- Job: one of four supports that carry a testing machine's bed above its floor plate.
- Datum: top face of the floor plate, on the support's axis.
- Floor plate: 9 mm hole on the axis; an M8 screw from below reaches 14 mm above the datum.
- Bed: its underside lies 152.5 mm above the datum; an M8 screw from above reaches 14.5 mm below that face.
- Load: up to 1 kN push or pull along the axis, from the machine's weight and from knocks at its top.
- The four supports must hold the bed level.
- Indoor use, inside a closed base.
- 1200 a year.

The load is small: 1 kN on a 25 mm round is about 2 MPa. What matters is equal length and square ends, because four of these set the level of the bed. A turned piece gives both, so I saw bright free-cutting bar, face it to 152.5 mm and tap each end M8.

The threads are 18 mm deep, which leaves room beyond the 14 and 14.5 mm that the screws reach. The 25 mm diameter leaves 8.5 mm of steel round each thread and a broad seat against both plates. Both ends are alike, so the post can't be fitted upside down. The edges have 0.5 mm chamfers, and zinc plating protects the steel indoors.

The model, in FreeCAD:

```python
"""Post."""

import FreeCAD as App
import Part
from FreeCAD import Vector

DECK_Z = 202
FLOOR_Z = 22
FLOOR_T = 6
FLOOR_TOP = FLOOR_Z + FLOOR_T
DECK_T = 2
BED_T = 19.5
BED_TOP = DECK_Z - DECK_T
BED_Z = BED_TOP - BED_T
POST_D = 25
POST_THREAD = 18
UP = Vector(0, 0, 1)
DOWN = Vector(0, 0, -1)
PITCH = {2: 0.4, 3: 0.5, 4: 0.7, 5: 0.8, 6: 1, 8: 1.25, 10: 1.5, 12: 1.75}  # ISO 261


def drill(part, places, diameter, depth):
    """Holes from the points, each against the way its face looks."""
    for point, way in places:
        part = part.cut(Part.makeCylinder(diameter / 2, depth, point, -way))
    return part


def tap(part, places, thread, depth):
    """Blind threads, with the core hole three pitches deeper."""
    part = drill(part, places, thread - PITCH[thread], depth + 3 * PITCH[thread])
    return drill(part, places, thread, depth)


def end_rims(part):
    """The circle at each end of a round piece."""
    return [e for e in part.Edges if isinstance(e.Curve, Part.Circle)]


high = BED_Z - FLOOR_TOP
post = Part.makeCylinder(POST_D / 2, high)
post = post.makeChamfer(0.5, end_rims(post))
post = tap(post, [(Vector(0, 0, high), UP), (Vector(0, 0, 0), DOWN)], 8, POST_THREAD)

result = post
Part.show(result)
```
